Two load cables, each up to 20 mm thick, leave a power shelf's DC box sideways through the wall to be designed here. The datum is the shelf's centre line at floor level on the rear wall's outer face, with right as seen from the front.

The cables lie at heights of 42 and 84 mm, against copper landings whose rear faces are 23 mm behind the wall. The shelf's side is 221.5 mm right, and the rack opening ends at 225 mm. A removable cover slides over this wall: its inner faces are at heights of 23.2 and 107.8 mm and 55.8 mm behind the rear wall, joined by bends of 1.2 mm inside radius, and its two M3 screws sit 209 mm right, at 40 and 91 mm. An insulating film on the rear wall begins 207 mm right. The cables must not chafe. Yearly quantity: 2,000.

A channel of 1.2 mm DC01 steel does the job: a foot on the rear wall, the side wall flush with the shelf's side, and a return flange behind the cover. It is 84 mm high, 0.3 mm clear of the cover's flat faces above and below. At that height the return flange's square edges would cut 0.3 mm into the cover's bends and hold the cover about 0.4 mm off its seat. The flange and its bend are therefore cut back 1 mm at top and bottom, to a height of 82 mm, and end 0.1 mm short of where the cover's bends begin. The foot stops 0.5 mm short of the film.

The opening is 35 x 66 mm with 10 mm corners, which soft edging can follow. Inside the edging it spans heights of 31.5 to 94.5 mm, so both 20 mm cables run straight out from their landings. Front to rear it reaches 45 mm behind the wall, against 43 mm for a cable that lies on its landing. The edging stands 1.2 mm outside the shelf's side, within the rack opening.

The return flange carries two pressed M3 nuts for the cover. The sheet is laser cut, bent, tumbled to take off the sharp edges that a hand would meet here, and nickel plated. It is then welded to the rear wall.

The model, in FreeCAD:

```python
"""DC entry. The DC box's outer wall, through which the load cables leave.

x runs rearward from the shelf's front, so the rear wall's outer face lies at 296;
y runs to the left from the centre line, and z up from the floor.
"""

import FreeCAD as App
import Part
from FreeCAD import Vector

WIDTH = 443
DEPTH = 296
T = 1.2
SIDE = WIDTH / 2
DC_X = 353
DC_Z = (22, 109)
DC_SCREWS = ((-209, 40), (-209, 91))
ENTRY, ENTRY_R, ENTRY_AT = (35, 66), 10, (325, 63)
FLAP_Y = (-207, -99)
CLINCH = {3: 4.2, 4: 5.4, 5: 6.4}  # holes for clinch nuts
TRIM = 1  # taken off the return flange at top and bottom

x = DC_X - T
z0, z1 = DC_Z[0] + 1.5, DC_Z[1] - 1.5

# Bent sheet, with its inner and outer bend radii
points = [
    (DEPTH, FLAP_Y[0] - 0.5),
    (DEPTH, -SIDE),
    (x, -SIDE),
    (x, 20 - SIDE),
    (x - T, 20 - SIDE),
    (x - T, T - SIDE),
    (DEPTH + T, T - SIDE),
    (DEPTH + T, FLAP_Y[0] - 0.5),
]
outline = Part.makePolygon([Vector(px, py, z0) for px, py in points + points[:1]])
entry = Part.Face(outline).extrude(Vector(0, 0, z1 - z0))
for y, radius in ((T - SIDE, T), (-SIDE, 2 * T)):
    bends = [
        e for e in entry.Edges
        if e.BoundBox.ZLength > 1 and abs(e.CenterOfMass.y - y) < 0.01
    ]
    entry = entry.makeFillet(radius, bends)

# The return flange and its bend are lower than the side wall, to clear the cover's bends
trims = [
    Part.makeBox(4 * T, 50, 2 * TRIM, Vector(x - 3 * T, -SIDE - 25, z - TRIM))
    for z in (z0, z1)
]

# Holes for the clinch nuts
screws = [
    Part.makeCylinder(CLINCH[3] / 2, T, Vector(x - T, y, z), Vector(1, 0, 0))
    for y, z in DC_SCREWS
]

# Cable opening
opening = Part.makeBox(
    ENTRY[0], T, ENTRY[1],
    Vector(ENTRY_AT[0] - ENTRY[0] / 2, -SIDE, ENTRY_AT[1] - ENTRY[1] / 2),
)
corners = [e for e in opening.Edges if e.BoundBox.YLength > T / 2]
opening = opening.makeFillet(ENTRY_R, corners)

result = entry
for tool in trims + screws + [opening]:
    result = result.cut(tool)

Part.show(result)
```
